We need 150 a year of the upper surface of a drone's right wing, which holds the aerofoil's shape under about 1.1 kPa of air load in a 3 g gust. Ribs, a spar cap and foam cores support it from below; but for gaps in the foam up to 63 mm wide, they fill a Clark Y section thickened 1.1 times, with a chord of 312 mm at x 165 from the aircraft's centreline and 208 mm at x 1450, on a straight trailing edge, and a lower skin meets it along the chord. Ahead of that trailing edge, bolt posts 14 mm across come up at x 520, 245 and 85 mm forward, two 2.2 mm latch screws go in at x 192 and 198, 265 mm forward, and an aileron from x 802 to 1418, hinged on the underside 55 mm forward and 17.6 mm high there, swings 20° each way.

With foam and ribs close underneath, the skin has to be smooth and true more than strong. I form it from polycarbonate in a female tool, which gives the outside its finish, and rout the edges and openings. It is 1 mm thick, as the foam keeps so thin a sheet from buckling between the ribs. Over the widest gap in the foam, 63 mm, a flat sheet with its edges held bows by only about 0.2 mm under 1.1 kPa.

The skin ends at the chord plane, 0.08 mm short of it. Split there, it has no undercut and leaves the tool freely, and the two skins don't ride on each other at the nose.

The aileron's cut-out is 620 mm long, 2 mm more than the aileron at each end. When the aileron rises by 20°, its upper front corner swings forward by 17.6 × sin 20° = 6 mm, so I cut the skin back to about 61 mm from the trailing edge. The post holes are 14.8 mm, leaving 0.4 mm round each post for sealant, and the latch screws pass through 2.5 mm holes.

CAD program (build123d, mm):

```python
"""Starboard upper wing skin. It lies at negative x; y = 0 is on the trailing edge and z = 0 on the chord plane."""

import math
from bisect import bisect
from dataclasses import dataclass
from functools import cache
from build123d import *

SKIN = 1.0
BOND = 0.15
PARTING = 0.08  # each of two formed halves stops this short of their parting
CLEAR = {2: 2.2, 2.2: 2.5, 3: 3.4, 4: 4.5, 5: 5.5, 6: 6.6}
CLARK_Y = ((0, 3.5, 3.5), (1.25, 5.45, 1.93), (2.5, 6.5, 1.47), (5, 7.9, 0.93), (10, 9.6, 0.42), (15, 10.68, 0.15), (20, 11.36, 0.03), (30, 11.7, 0),
           (40, 11.4, 0), (50, 10.52, 0), (60, 9.15, 0), (70, 7.35, 0), (80, 5.22, 0), (90, 2.8, 0), (100, 0, 0))
FLAT_FROM = 30


@dataclass(frozen=True)
class Panel:
    """A straight-tapered surface. Its frame has x along the trailing edge and z = 0 on the flat underside."""

    section: tuple
    trail_y: float
    under_z: float
    dihedral: float
    nose_down: float
    root: float
    tip: float
    root_chord: float
    tip_chord: float
    thick: float
    flap: float
    flap_from: float
    flap_to: float
    travel: float
    servo_x: float
    servo_y: float
    bond: float

    def chord(self, x):
        return self.root_chord + (self.tip_chord - self.root_chord) * (x - self.root) / (self.tip - self.root)

    @property
    def frame(self):
        return Pos(0, self.trail_y, self.under_z) * Rot(self.nose_down, 0, 0) * Rot(0, -self.dihedral, 0)

    @property
    def incidence(self):
        """Of the chord against the flat underside, in radians."""
        return math.atan(self.section[0][1] * self.thick / 100)

    @property
    def chord_plane(self):
        """Where the two skins part."""
        return Pos(0, 0, SKIN / math.cos(self.incidence)) * Rot(-math.degrees(self.incidence), 0, 0)

    def roof(self, x, y):
        """Height of the upper skin's inside."""
        chord, along = self.chord(x), y
        for _ in range(3):
            spot = foil_point(self.section, chord, self.thick, 1, math.sqrt(1 + along / chord))
            along = (y - spot.Y * math.sin(self.incidence)) / math.cos(self.incidence)
        return (self.chord_plane * Pos(0, spot.X, spot.Y)).position.Z


WING = Panel(CLARK_Y, 875, 274.5, 0.8, 0, 165, 1450, 312, 208, 1.1, 55, 800, 1420, 20, 1125, -96, BOND)
DUCT_Y = -140
PLUG_SIZE = (38, 16)
LATCH_X = 183
LATCH_Y = -265
LATCH_SCREWS = (9, 15)
HINGE_GAP = 0.5
SERVO_MIDDLE = (-15, -8)
SERVO_WINDOW = (60, 50)
BOOM_X = 520
BOOM_BOLTS = (630, 790)
DOWEL_OFF = 12
FOOT_W = 16
POST_D = 14


def between(rows, at):
    """The row at that station, on curves that pass through the given rows and never overshoot them."""
    k = min(max(bisect([r[0] for r in rows], at) - 1, 0), len(rows) - 2)

    def rate(i, c):
        return (rows[i + 1][c] - rows[i][c]) / (rows[i + 1][0] - rows[i][0])

    def slope(i, c):
        if i in (0, len(rows) - 1):
            return rate(min(i, len(rows) - 2), c)
        p, q, a, b = rate(i - 1, c), rate(i, c), rows[i][0] - rows[i - 1][0], rows[i + 1][0] - rows[i][0]
        return 3 * (a + b) / ((a + 2 * b) / p + (2 * a + b) / q) if p * q > 0 else 0

    h = rows[k + 1][0] - rows[k][0]
    t = (at - rows[k][0]) / h
    return [at] + [(1 + 2 * t) * (1 - t) ** 2 * rows[k][c] + t * (1 - t) ** 2 * h * slope(k, c) + t * t * (3 - 2 * t) * rows[k + 1][c] + t * t * (t - 1) * h * slope(k + 1, c) for c in range(1, len(rows[0]))]


def foil_point(section, chord, thick, side, s):
    """On the inside of the upper (1) or lower (-1) skin, from the nose (s = 0) to the trailing edge at the origin (s = 1)."""
    rows = [(math.sqrt(p / 100), (upper if side > 0 else lower) - section[0][1] * (1 - p / 100)) for p, upper, lower in section]
    return Vector(chord * (s * s - 1), chord * thick * between(rows, s)[1] / 100)


def foil_side(section, chord, thick, side, grow, last=100):
    """The edges of one side of a section, grown outward, from the nose to the station last."""
    stations = [math.sqrt(p / 100) for p, _, _ in section if p <= (last if side > 0 else FLAT_FROM)]
    ways = [(foil_point(section, chord, thick, side, s + 1e-4) - foil_point(section, chord, thick, side, s - 1e-4)).normalized() for s in stations]
    if side < 0:
        ways[-1] = -foil_point(section, chord, thick, side, stations[-1]).normalized()
    points = [foil_point(section, chord, thick, side, s) + Vector(-w.Y, w.X) * (grow * side) for s, w in zip(stations, ways)]
    curve = Edge.make_spline(points, [ways[0], ways[-1]], parameters=stations)
    if side > 0:
        return [curve]
    return [curve, Edge.make_line(points[-1], points[-1] + ways[-1] * (chord * (last - FLAT_FROM) / 100 / ways[-1].X))]


def foil(section, chord, above, below, grow, last=100):
    upper, lower = foil_side(section, chord, above, 1, grow, last), foil_side(section, chord, below, -1, grow, last)
    return Wire([*upper, Edge.make_line(upper[-1] @ 1, lower[-1] @ 1), *lower[::-1]])


def foil_body(panel, rows, grow, last=100):
    """A loft through sections of a panel, in the panel's frame."""
    return Solid.make_loft([panel.chord_plane * Pos(x, trail, rise) * Plane.YZ.location * foil(panel.section, chord, above, below, grow, last) for x, chord, trail, rise, above, below in rows])


def straight(panel, *stations):
    return [(x, panel.chord(x), 0, 0, panel.thick, panel.thick) for x in stations]


def on_surface(solid, start, way, x_dir):
    """Where a line from outside meets a solid, with z along the outward normal."""
    spot, normal = min(solid.find_intersection_points(Axis(start, way)), key=lambda hit: (hit[0] - Vector(start)).length)
    normal = normal if normal.dot(Vector(way)) < 0 else -normal
    if abs(spot.X) < 0.1:
        spot, normal = Vector(0, spot.Y, spot.Z), Vector(0, normal.Y, normal.Z).normalized()
    return Plane(spot, Vector(x_dir) - normal * normal.dot(Vector(x_dir)), normal).location


@cache
def latch_place():
    """On the wing's upper skin at its root, in the wing's frame."""
    return on_surface(foil_body(WING, straight(WING, WING.root, WING.tip), SKIN), (LATCH_X, LATCH_Y, 100), (0, 0, -1), (1, 0, 0))


def flap_heights(panel):
    """Height of a control surface at its hinge, and the radius of the seal that turns under the upper skin."""
    roofs = [panel.roof(x, -panel.flap) for x in (panel.flap_from, panel.flap_to)]
    return round(sum(roofs) / 2 + SKIN, 1), round(min(roofs) - 0.5, 1)


def boom_foot(y):
    """Middle of a hardpoint's foot in the wing's frame, and the way from its bolt to its dowel."""
    toward = 1 if y == BOOM_BOLTS[0] else -1
    return y - WING.trail_y + toward * DOWEL_OFF / 2, toward


def skin_windows(panel, side):
    """What is routed out of a skin, seen square to the chord plane."""
    def seen(x, y, z):
        spot = (panel.chord_plane.inverse() * Pos(x, y, z)).position
        return spot.X, spot.Y

    high = flap_heights(panel)[0]
    edge = seen(0, -panel.flap - high * math.sin(math.radians(panel.travel)), high)[1] if side > 0 else seen(0, -panel.flap - HINGE_GAP, 0)[1]
    with BuildSketch() as windows:
        with Locations(((panel.flap_from + panel.flap_to) / 2, edge)):
            RectangleRounded(panel.flap_to - panel.flap_from, 2 * panel.flap, 1.7, align=(Align.CENTER, Align.MIN))
        if side < 0:
            with Locations(seen(panel.servo_x + SERVO_MIDDLE[0], panel.servo_y + SERVO_MIDDLE[1], 0)):
                RectangleRounded(*SERVO_WINDOW, 4)
        if panel == WING and side < 0:
            with Locations(*[seen(BOOM_X, boom_foot(y)[0], 0) for y in BOOM_BOLTS]):
                SlotOverall(FOOT_W + DOWEL_OFF + 0.6, FOOT_W + 0.6, rotation=90)
            with Locations(seen(BOOM_X, DUCT_Y, 0)):
                RectangleRounded(PLUG_SIZE[1], PLUG_SIZE[0], 3.5)
        if panel == WING and side > 0:
            with Locations(*[seen(BOOM_X, y - panel.trail_y, panel.roof(BOOM_X, y - panel.trail_y) + SKIN / 2) for y in BOOM_BOLTS]):
                Circle(POST_D / 2 + 0.4)
    return windows.sketch


def skin_bores(panel, side):
    if panel == WING and side > 0:
        return [(panel.chord_plane.inverse() * latch_place() * Pos(x, 0), CLEAR[2.2]) for x in LATCH_SCREWS]
    return []


def skin(panel, side):
    """The upper (1) or lower (-1) skin of a port panel, built on its chord plane."""
    sections, windows, bores = [], skin_windows(panel, side), skin_bores(panel, side)
    for x in (panel.root, panel.tip):
        outer, inner = (foil_side(panel.section, panel.chord(x), panel.thick, side, grow) for grow in (SKIN, 0))
        ends = Edge.make_line(outer[-1] @ 1, inner[-1] @ 1), Edge.make_line(inner[0] @ 0, outer[0] @ 0)
        sections.append(Plane.YZ.offset(x) * Face(Wire([*outer, ends[0], *inner[::-1], ends[1]])))
    with BuildPart() as sheet:
        loft(sections, ruled=True)
        split(bisect_by=Plane.XY.offset(side * PARTING), keep=Keep.TOP if side > 0 else Keep.BOTTOM)
        extrude(windows, amount=60, both=True, mode=Mode.SUBTRACT)
        for place, d in bores:
            with Locations(place):
                Cylinder(d / 2, 8, mode=Mode.SUBTRACT)
    return sheet.part


part = skin(WING, 1)

with BuildPart() as other:
    add(mirror(part, Plane.YZ, mode=Mode.PRIVATE))

result = other.part
```
